Braces on a cargo drone are bolted to two-part collars round its 28 mm arm tubes, and this is the half on the side away from the brace. The half with the brace ends 0.5 mm short of the tube's axis and has two lugs with M3 holes 21.5 mm either side of that axis, one tapped and one clear; at the tightest place a folding joint begins 7 mm outboard of the collar's middle. At full thrust the brace tries to pull the collar off the tube with up to 550 N, and a diagonal brace, which lies at 56° to the tube, also drags it along the tube with up to 370 N; the tube must not be drilled there. Six to a craft make 360 a year, for use outdoors.

Since the tube may not be drilled, the collar has to hold by grip. The cap is half a ring with a 28 mm bore that also stops 0.5 mm short of the axis. The 1 mm gap between the halves lets the screws pull them tight on the tube.

Its two lugs repeat the other half's pattern the other way round: a clear hole faces the thread, and a thread faces the clear hole. The screws therefore go in from opposite sides, and neither needs a nut.

The folding joint allows 14 mm of length; I use 12, which leaves 1 mm free. The lugs are 5 mm thick. Tightened to 0.5 N m, each screw gives about 830 N. The two halves then press on the tube with 4 × 830 − 550 = 2,770 N, and at a friction of 0.15 they hold 415 N along it, against the 370 needed. The brace's pull, shared by the two halves, adds some 140 N to each screw, so a lug takes 970 N about 4 mm from the ring, or 78 MPa, far below the 276 of 6061-T6. The ring is 3.5 mm thick, and 2 mm fillets join it to the lugs. It is the weaker place: the screw pulls 5.75 mm outside the middle of its wall, which makes 228 MPa of bending and 23 of tension, or 251, only just under the 276. The 1.2 N m usual for an M3 screw would overload it by this sum. Nor is 0.5 N m safe in 6061-T6: at a set torque a screw's pull varies by about a quarter either way, so a slack pair would hold only 290 N along the tube, and a tight pair would bring the ring to 305 MPa. Both halves must therefore be made of 7075-T6, which yields at 503, and 0.7 N m must stand on the drawing. Each screw then gives 875 to 1,460 N: at the least the collar holds 0.15 × (4 × 875 − 550) = 440 N, and at the most, with the brace's 140 N, the ring sees 413 MPa. The section is milled from the side in one profile.

CAD program (CadQuery, mm):

```python
"""Arm collar cap."""

import math
import cadquery as cq

CLEAR = {3: 3.4, 4: 4.5, 5: 5.5, 6: 6.6, 8: 8.4}
TUBE_D = 28
SPLIT = 0.5
COLLAR_T, COLLAR_WALL, COLLAR_LUG, COLLAR_BOLT, COLLAR_TOP = 12, 3.5, 5, 7.5, 12  # the last two from the tube's skin


def hole(x, d, depth):
    return cq.Workplane("XZ").center(x, 0).circle(d / 2).extrude(-depth)


d = TUBE_D
r = d / 2

lugs = (
    cq.Workplane("XY")
    .box(2 * (r + COLLAR_TOP), 2 * (SPLIT + COLLAR_LUG), COLLAR_T)
    .edges("|Z")
    .fillet(1)
)

piece = (
    cq.Workplane("XY", origin=(0, 0, -COLLAR_T / 2))
    .circle(r + COLLAR_WALL)
    .extrude(COLLAR_T)
    .union(lugs)
)
piece = (
    piece.edges("|Z")
    .filter(lambda e: abs(math.hypot(e.Center().x, e.Center().y) - r - COLLAR_WALL) < 0.01 and e.Center().y > 1)
    .fillet(2)
)

piece = (
    piece.cut(cq.Workplane("XY").circle(r).extrude(COLLAR_T, both=True))
    .cut(cq.Workplane("XY").box(4 * d, 2 * d, 2 * COLLAR_T).translate((0, SPLIT - d, 0)))
    .cut(hole(r + COLLAR_BOLT, CLEAR[3], 10))
    .cut(hole(-r - COLLAR_BOLT, 3, 10))
)

result = piece
```
